One main circuit board for a quadcopter, carrying its processor and holding its sensors and receiver. Positions in mm from its middle, x right, y back.

- Four M3 posts at (±33.9, ±33.9); nuts 5.5 across flats.
- Frame 8.5 below, with supply leads and splices lying on it, up to 6 high; blades pass 70 from the middle.
- Underneath, side-entry sockets 4.3 deep, mouths outward: four at (±33.5, ±16), one at (−33, 0).
- Above, a 52 x 40 sensor board centred at (10, −2), on three five-way strips of 2.54 pitch with 0.9 tails: at (−8, −19.5) and (12, −19.5) along x, at (33.5, 3) along y. A 2.5 x 1 cable tie at x = 2 runs round it from front to back.
- Receiver, 68 long and 7 thick, on edge at (0, 25.5), with such ties at x = −15 and 21.
- Aerial wire, 0.6, at (−29, −29).

The board is both circuit and shelf, so it is 1.6 mm glass epoxy, etched and drilled. Its lead sockets and its chips, which are not drawn, go underneath, in the 8.5 mm above the frame, which leaves the top to the sensor board and receiver. The supply leads and splices take up to 6 of those 8.5 mm, so chips above them may stand 2 mm high at most.

The outline starts from the posts. Each 3.2 mm hole gets a lobe of 5 mm radius, wide enough for the nut. The lobes reach 53 mm from the middle, 17 mm short of the blades. Hollow arcs join them. Three sides stay 36 mm out at their waists: left and right for a socket and a strip that reach about 35 mm there, and the back for the receiver and its ties. The front is drawn in to 26 mm, so that the sensor board's tie can pass round the edge, close to that board's own front edge at 22 mm.

The tie's other side passes through a slot right behind the sensor board. Four more slots flank the receiver. All are 4.4 x 1.6 mm. The strips' tails get 1 mm holes and the aerial 0.8 mm.

CAD program (OpenSCAD, mm):

```openscad
// Main board.

$fn = 96;

POST_R = 48;
POST_HOLE = 3.2;
BOARD_T = 1.6;
BOARD_POST = POST_R / sqrt(2);
// radius round a post; the hollow front edge and the other three, from the middle
BOARD_EAR = 5;
BOARD_FRONT = 26;
BOARD_SIDE = 36;
BOARD_POSTS = [for (sx = [-1, 1], sy = [-1, 1]) [sx * BOARD_POST, sy * BOARD_POST]];
PITCH = 2.54;
PIN_HOLE = 1;
HEADER_PINS = 5;
HEADERS = [[[-8, -19.5], 0], [[12, -19.5], 0], [[33.5, 3], 90]];  // place and turn of each pin strip
SENSOR_W = 40;
SENSOR_AT = [10, -2];
RECEIVER_T = 7;
RECEIVER_Y = 25.5;
TIE_T = 1;
RECEIVER_TIES = [-15, 21];
SENSOR_TIE = 2;
SLOT_L = 4.4;
SLOT_T = 1.6;
SENSOR_BACK = SENSOR_AT[1] + SENSOR_W / 2;
TIE_SLOTS = [
    for (x = RECEIVER_TIES, s = [-1, 1]) [x, RECEIVER_Y + s * (RECEIVER_T + TIE_T) / 2],
    [SENSOR_TIE, SENSOR_BACK + TIE_T / 2]
];
AERIAL_AT = [-29, -29];
AERIAL_HOLE = 0.8;

function turned(x, y, k) = [x * cos(k * 90) - y * sin(k * 90), x * sin(k * 90) + y * cos(k * 90)];

// Points of an arc, without its end point.
function arc(centre, r, from, to, steps = $fn / 2) =
    [for (i = [0 : steps - 1]) let (a = from + (to - from) * i / steps) centre + r * [cos(a), sin(a)]];

function hollow_radius(corner, lobe, waist) =
    (pow(waist - corner, 2) + pow(corner, 2) - pow(lobe, 2)) / (2 * (lobe + corner - waist));

// Half the angle that a hollow arc spans.
function hollow_angle(corner, lobe, waist) =
    atan2(corner, waist + hollow_radius(corner, lobe, waist) - corner);

// Four round lobes at (+-corner, +-corner), joined by hollow arcs that pass the middle at the waists (+x, +y, -x, -y).
// Returns the points, anticlockwise.
function lobed_outline(corner, lobe, waists) = [
    for (k = [0 : 3])
        let (
            radius = hollow_radius(corner, lobe, waists[k]),
            a = hollow_angle(corner, lobe, waists[k]),
            next = hollow_angle(corner, lobe, waists[(k + 1) % 4]),
            t = k * 90
        )
        each concat(
            arc(turned(waists[k] + radius, 0, k), radius, t + 180 + a, t + 180 - a),
            arc(turned(corner, corner, k), lobe, t - a, t + 90 + next)
        )
];

BOARD_OUTLINE = lobed_outline(BOARD_POST, BOARD_EAR, [BOARD_SIDE, BOARD_SIDE, BOARD_SIDE, BOARD_FRONT]);

module header_holes() {
    for (k = [0 : HEADER_PINS - 1])
        translate([(k - (HEADER_PINS - 1) / 2) * PITCH, 0])
            circle(d = PIN_HOLE);
}

module tie_slot() {
    hull()
        for (s = [-1, 1])
            translate([s * (SLOT_L - SLOT_T) / 2, 0])
                circle(d = SLOT_T);
}

module board() {
    linear_extrude(height = BOARD_T)
        difference() {
            polygon(BOARD_OUTLINE);
            for (p = BOARD_POSTS)
                translate(p) circle(d = POST_HOLE);
            for (h = HEADERS)
                translate(h[0]) rotate(h[1]) header_holes();
            translate(AERIAL_AT) circle(d = AERIAL_HOLE);
            for (p = TIE_SLOTS)
                translate(p) tie_slot();
        }
}

board();
```
